Five of these clips earth the top of a fan tray to the roof of its bay, so the yearly need is 200,000.

The clip sits on a cover 0.9 thick. Take the cover's top as z = 0 and y = 0 at the middle of the land it grips, positive toward the rear. The land runs from y -2.7 to 2.7. A notch open to the front lies ahead of it and a slot 1.5 long behind it, both 10.2 wide. Under the cover, a flange leaves a gap of only 0.05; it has a window 10.4 wide from y -2.2 to 1.2.

The bay's roof lies at z 0.5 and slides over the clip from rear to front as the tray goes in. A low bay may press the clip flat, and it must recover. It must stay on when the tray is pulled out, and go on by hand without a fastener. The clips are put on the bare cover, which is laid on the flange afterwards.

The 0.05 gap sets the thickness: spring steel 301 strip, 0.05 thick, stamped in a progressive die.

A leg slides under the land from the front. The strip then rises through the notch, arches over the land and turns down into the rear slot. Those toes hook behind the land, so the roof's drag cannot pull the clip off in either direction.

The arch stands 0.85 high with slopes of 25 degrees, so the roof rides up it, and a roof at 0.5 presses it by 0.35. Its crown has a radius of 5.5. Pressed flat, the strip sees about 193,000 x 0.05 / (2 x 5.5) = 880 MPa, which hard 301 takes elastically. A tight crown would take a set.

Two slits of 0.3 divide the 9.6 width into three fingers about 3 wide, so that each finds the roof by itself. They stay joined at the leg. As the arch flattens it lengthens, and the leg swings down into the flange's window.

CAD program (FreeCAD, mm):

```python
"""EMI clip. Three arched fingers on a leg that slides under the land; their toes snap down into the slot. The cover's top is z = 0."""

import FreeCAD as App
import Part
from FreeCAD import Vector
from math import cos, radians, sin, tan

T = 0.9
CLIP_LAND = 5.4
CLIP_WIDTH, CLIP_T, CLIP_SLIT, CLIP_R = 9.6, 0.05, 0.3, 0.5
CLIP_SLOPE, CLIP_CROWN = 25, 5.5  # a roof at z = 0.5 presses the arch by 0.35; it stays elastic when pressed flat
CLIP_SLITS, CLIP_SPINE = (-CLIP_WIDTH / 6, CLIP_WIDTH / 6), -0.25
CLIP_LEG, CLIP_HEEL, CLIP_SHOULDER, CLIP_FOOT, CLIP_PRESS = 0.5, -3.1, 0.06, 3.05, 0.04
CLIP_TOE, CLIP_HOOK = 0.5, 80  # the toes turn down into the slot and hook behind the land
RISE, BEARING = tan(radians(CLIP_SLOPE)), CLIP_LAND / 2 - CLIP_PRESS  # the fingers press on the land's rear edge
CLIP_PEAK, CLIP_DIP = (BEARING + CLIP_HEEL - CLIP_SHOULDER / RISE) / 2, (BEARING - CLIP_FOOT) * RISE
CLIP_INSIDE = [(CLIP_LEG, -T), (CLIP_HEEL, -T), (CLIP_HEEL, CLIP_SHOULDER), (CLIP_PEAK, (BEARING - CLIP_PEAK) * RISE), (CLIP_FOOT, CLIP_DIP),
               (CLIP_FOOT + CLIP_TOE * cos(radians(CLIP_HOOK)), CLIP_DIP - CLIP_TOE * sin(radians(CLIP_HOOK)))]
CLIP_RADII = [CLIP_R, CLIP_R, CLIP_CROWN, CLIP_R]
CLIP_NORMALS = [270, 180, 90 + CLIP_SLOPE, 90 - CLIP_SLOPE, 90 - CLIP_HOOK]  # outward, one for each straight


def polar(point, distance, angle):
    return (point[0] + distance * cos(radians(angle)), point[1] + distance * sin(radians(angle)))


def skin(gap):
    """One side of the sheet, gap outside CLIP_INSIDE: its start, three points for each bend, its end."""
    points = [polar(CLIP_INSIDE[0], gap, CLIP_NORMALS[0])]
    for corner, r, a, b in zip(CLIP_INSIDE[1:-1], CLIP_RADII, CLIP_NORMALS, CLIP_NORMALS[1:]):
        middle = (a + b) / 2
        center = polar(corner, -r / cos(radians((a - b) / 2)), middle)
        points += [polar(center, r + gap, angle) for angle in (a, middle, b)]
    points.append(polar(CLIP_INSIDE[-1], gap, CLIP_NORMALS[-1]))
    return [Vector(-CLIP_WIDTH / 2, y, z) for y, z in points]


def trace(points):
    edges = []
    for i in range(1, len(points) - 1, 3):
        edges.append(Part.LineSegment(points[i - 1], points[i]).toShape())
        edges.append(Part.Arc(points[i], points[i + 1], points[i + 2]).toShape())
    return edges + [Part.LineSegment(points[-2], points[-1]).toShape()]


inside, outside = skin(0), skin(CLIP_T)[::-1]
profile = trace(inside) + [Part.LineSegment(inside[-1], outside[0]).toShape()]
profile += trace(outside) + [Part.LineSegment(outside[-1], inside[0]).toShape()]
clip = Part.Face(Part.Wire(profile)).extrude(Vector(CLIP_WIDTH, 0, 0))

points = [(-CLIP_LAND, CLIP_SPINE), (CLIP_LEG, CLIP_SPINE), (BEARING, -T), (CLIP_LAND, -T), (CLIP_LAND, CLIP_LAND), (-CLIP_LAND, CLIP_LAND)]
outline = Part.makePolygon([Vector(-CLIP_SLIT / 2, y, z) for y, z in points + points[:1]])
slit = Part.Face(outline).extrude(Vector(CLIP_SLIT, 0, 0))
for x in CLIP_SLITS:
    clip = clip.cut(slit.translated(Vector(x, 0, 0)))

result = clip
Part.show(result)
```
